- Task: carry drive from a front differential out to the bevel pinion beside one front wheel.
- All distances run outward from the machine's centreline, along the shaft.
- 40 to 68 mm: differential hub, splined ISO 14, 6 × 26 × 30.
- 376 to 391 mm: ball bearing 25 × 52 × 15. It must be located from its inner side.
- 391 to 397 mm: loose collar, bore 25.
- 397 to 421 mm: bevel pinion, bore 20 with a 6 mm keyway. Nothing outside holds it endways.
- From 68 to 115 mm the shaft passes through the differential's neck, bore 32 mm. Further out it runs inside an axle tube of 38 mm bore. Bearing, collar and pinion go on from the outer end.
- Torque 46 N m in either direction, at about 300 r/min, in oil.
- 120 a year.

The parts go on from the outside, so the diameters step down outward: 30, 25 and 20 mm. I turn the shaft from 42CrMo4, grind the seats, and mill the spline and keyway.

The 30 mm body keeps the spline's outer diameter all the way to 376 mm. That clears the differential's neck by 1 mm all round and the tube by 4 mm, and leaves a 2.5 mm shoulder for the bearing.

The bearing seat is 25.01 mm, a light press. The pinion's seat is 20.04 mm, a heavier one, because the fit alone keeps the pinion from creeping outward.

A 20 mm key with round ends has 14 mm of straight flank, 3.5 mm deep in the shaft and 2.5 mm in the pinion. At 46 N m it carries 4.6 kN, or 94 MPa in the shaft and 131 MPa in the pinion. The key's steel yields at over 300 MPa, so it holds. The spline's gaps have flat floors that an end mill can cut, and the teeth centre on their flanks.

The part in CadQuery (millimetres):

```python
"""Half shaft."""

import math
import cadquery as cq

PRESS = 0.01
TIGHT = 0.04
KEYS = {20: (6, 6, 3.5), 24: (8, 7, 4), 25: (8, 7, 4)}  # DIN 6885 by shaft: width, height, depth in the shaft
SPLINES, SPLINE_TEETH = {20: (16, 4, 5), 30: (26, 6, 8)}, 6  # ISO 14 by outer diameter: inner diameter, tooth width, and the end mill that cuts the gaps
BOSS = 25
GEARBOX_HALF = 100
PINION_FACE = 44
PINION_BACK = 68
AXLE_SPAN = 258
HEAD_PAD = 82
KINGPIN_X = GEARBOX_HALF + BOSS + AXLE_SPAN + HEAD_PAD


def key_seat(d, z0, z1):
    """A round-ended keyway, P9, on a shaft's +x side."""
    width, _, depth = KEYS[d]
    floor = d / 2 - depth
    return (
        cq.Workplane("YZ")
        .workplane(offset=floor)
        .center(0, (z0 + z1) / 2)
        .slot2D(z1 - z0 - 0.02, width - 0.02, 90)
        .extrude(d - floor)
    )


def spline_gaps(d):
    """The floor's height beside an upright tooth, and how far the cutter runs from the tooth's middle."""
    inner, width, cutter = SPLINES[d]
    return round(inner / 2 * math.cos(math.pi / SPLINE_TEETH) - 0.05, 1), (width - 0.05 + cutter) / 2


def splined_end(shaft, d, z0, z1):
    """Straight-sided to ISO 14, centred on its flanks; the gaps have two flat floors for the standard's round one"""
    floor, offset = spline_gaps(d)
    cutter = SPLINES[d][2]
    middle = (z0 + z1) / 2
    gaps = (
        cq.Workplane("YZ")
        .workplane(offset=floor)
        .pushPoints([(offset, middle), (-offset, middle)])
        .slot2D(z1 - z0 + 2 + cutter, cutter, 90)
        .extrude(d - floor)
    )
    for k in range(SPLINE_TEETH):
        shaft = shaft.cut(gaps.rotate((0, 0, 0), (0, 0, 1), 360 * k / SPLINE_TEETH))
    return shaft


PINION_KEY = 20
SIDE_GEAR_X = 40
HUB_LENGTH = 28
SIDE_GEAR_HUB = (SIDE_GEAR_X, SIDE_GEAR_X + HUB_LENGTH)
EDGE = 0.5

heel = KINGPIN_X - PINION_BACK
shaft = (
    cq.Workplane("XY", origin=(0, 0, SIDE_GEAR_HUB[0]))
    .circle(30 / 2)
    .extrude(heel - 21 - SIDE_GEAR_HUB[0])
    .faces("<Z or >Z")
    .edges()
    .chamfer(EDGE)
    .faces(">Z")
    .workplane()
    .circle((25 + PRESS) / 2)
    .extrude(21)
    .faces(">Z")
    .edges()
    .chamfer(EDGE)
    .faces(">Z")
    .workplane()
    .circle((20 + TIGHT) / 2)
    .extrude(PINION_BACK - PINION_FACE)
    .faces(">Z")
    .edges()
    .chamfer(EDGE)
)
shaft = splined_end(shaft, 30, *SIDE_GEAR_HUB)

result = shaft.cut(key_seat(20, heel + 2, heel + 2 + PINION_KEY))
```
